The propeller hub of our toy quadcopter ends in an open, slit spigot, which needs a smooth, blunt cover. Quantity: 400,000 a year.

From the hub's flat top, 7.6 mm across, the spigot rises 5.4 mm. It is 4.2 mm across and tapers above 3.6 mm to 3.8 at its tip. A 1 mm slit splits it into two springy PP prongs. Centred 3 mm up is a groove 0.1 mm deep, 0.4 wide at its floor and 1.2 at its mouth.

The rotor turns at up to 5,500 rpm, so the cover must sit square and true. It has to stay on through crashes and still pull off with the fingers. Nothing above it limits its height except the carton, which leaves about 20 mm over the hub's top.

A round cap in PP, pushed on, needs no fastener and is balanced by its shape. It is 7.8 mm across at the rim, just over the hub's 7.6, and 8.8 high with a rounded tip.

The prongs are stiff at their roots and springy higher up, so the bore has two sizes. Up to 2.1 mm it is 4.25, which leaves 0.05 of play. From the ring upward it is 4.11 and squeezes the prongs where they can give. The ring stands 0.1 mm inward at 3 mm height and drops into the groove. Ramps on both sides let it go on and come off, and let the moulding be stripped off its core without a slide.

The flat rim on the hub's top keeps the cap square. A 0.3 mm chamfer at the mouth finds the spigot. How hard it pulls off is to be tested.

The model, in CadQuery:

```python
"""Propeller cap."""

import cadquery as cq

SPIGOT_D = 4.2
SPIGOT_H = 5.4
CAP_D, CAP_H = 7.8, 8.8
CAP_PLAY, CAP_PRESS = 0.05, 0.09  # at the prongs' stiff roots; from the ring up, where they spring
BEAD_Z, BEAD_W, BEAD_FLAT, BEAD_H = 3, 1.2, 0.4, 0.1  # the ring in the cap, which drops into a groove of the prongs


def bead(radius, foot=0.0):
    """The profile of the ring that holds the cap, or of its groove, with a ramp each way"""
    return [(radius - inward, foot + BEAD_Z + width / 2) for inward, width in ((0, -BEAD_W), (BEAD_H, -BEAD_FLAT), (BEAD_H, BEAD_FLAT), (0, BEAD_W))]


mouth, bore = (SPIGOT_D + CAP_PLAY) / 2, (SPIGOT_D - CAP_PRESS) / 2
outside = [(CAP_D / 2, 0), (CAP_D / 2 - 0.1, CAP_H * 0.5), (CAP_D * 0.28, CAP_H), (0, CAP_H)]
inside = [(bore, SPIGOT_H + 0.3), (bore - 0.3, CAP_H * 0.75), (CAP_D * 0.13, CAP_H - 1.2), (0, CAP_H - 1.2)]

cap = (
    cq.Workplane("XZ")
    .polyline([outside[0], (mouth + 0.3, 0), (mouth, 0.3), (mouth, BEAD_Z - BEAD_W * 3 / 4), *bead(bore)[1:], inside[0]])
    .bezier(inside)
    .lineTo(*outside[-1])
    .bezier(outside[::-1])
    .close()
    .revolve(360, (0, 0, 0), (0, 1, 0))
)

result = cap
```
